- Holds a camera that reads floor labels, inside the hollow foot of a robot's lift post.
- Datum: the post's lower face, on its axis, z up.
- The post's bore is 96 mm. Its lower face has two M4 threads, 10 deep, at y = ±54.
- Camera: 36 × 36 × 14 mm, 90 g, looking straight down on the axis. Its back lies at z = 31 and has four M3 threads on 24 × 24. Its plug leaves towards −x.
- A greased screw, 32 mm in diameter, comes down to z = 38 above it on the axis, and may drip.
- Camera and holder must come out downwards. There are 9 mm below the post's face before the chassis ends. The chassis plate is open there, 40 mm along x and 128 mm along y, with a 64 mm round hole in the middle.
- 300 a year.

Grease falls from above and the fitter comes from below, so the holder is a hat: a roof over the camera, two legs, and two flanges under the post.

It is one strip of 2 mm DC01, 36 mm wide, laser-cut, bent four times and zinc plated. The roof is as wide as the camera and shields it. Its top lies at z = 33, which leaves 5 mm to the screw at its lowest, and 3 mm over the camera's M3 screws if they have button heads, 1.65 mm high.

The legs stand 60 mm apart inside, with 12 mm free on each side of the camera. Their outer corners stay within a 74 mm circle, well inside the 96 mm bore. The sides towards ±x are open, so the plug and its lead pass freely. Two M4 screws in the flanges release camera and holder downwards, and the flanges use only 2 of the 9 mm below the post.

CAD program (CadQuery, mm):

```python
"""Camera hanger. Holds the floor camera in the post's foot, and roofs it against grease; z = 0 is the underside of its flanges."""

import cadquery as cq

SIDES = (-1, 1)
CLEARANCE = {3: 3.4, 4: 4.5, 5: 5.5, 6: 6.6, 8: 9, 10: 11, 12: 13.5}
SHEET = 2


def corners(across, along, about=(0, 0)):
    return [(about[0] + i * across / 2, about[1] + j * along / 2) for i in SIDES for j in SIDES]


BASE_Z, BASE_T = 25, 10
FLOOR_Z = BASE_Z + BASE_T
POST_SEAT = 1
POST_Z = FLOOR_Z - POST_SEAT  # the post's lower face; this and FLOOR_CAMERA_Z are heights above the floor
CAMERA_SCREWS = corners(24, 24)
FLOOR_CAMERA_Z = 65
HANGER = (36, 122)
HANGER_Y = 30
HANGER_SCREWS = [(0, -54), (0, 54)]

toe, high = HANGER[1] / 2, FLOOR_CAMERA_Z - POST_Z + SHEET
outer_y, top = HANGER_Y + SHEET, high + SHEET

hanger = (
    cq.Workplane("YZ")
    .polyline([
        (-toe, 0), (-HANGER_Y, 0), (-HANGER_Y, high), (HANGER_Y, high), (HANGER_Y, 0), (toe, 0),
        (toe, SHEET), (outer_y, SHEET), (outer_y, top), (-outer_y, top), (-outer_y, SHEET), (-toe, SHEET),
    ])
    .close()
    .extrude(HANGER[0] / 2, both=True)
)

# the square bends have one thickness as inside radius
hanger = (
    hanger.edges("|X")
    .filter(lambda e: abs(e.Center().y) < toe - SHEET and SHEET / 2 < e.Center().z < high + SHEET / 2)
    .fillet(SHEET)
)
hanger = (
    hanger.edges("|X")
    .filter(lambda e: abs(e.Center().y) < toe - SHEET and not SHEET / 2 < e.Center().z < high + SHEET / 2)
    .fillet(2 * SHEET)
)

for size, spots in ((4, HANGER_SCREWS), (3, CAMERA_SCREWS)):
    hanger = (
        hanger.faces(">Z")
        .workplane(origin=(0, 0, 0))
        .pushPoints(spots)
        .hole(CLEARANCE[size])
    )

result = hanger
```
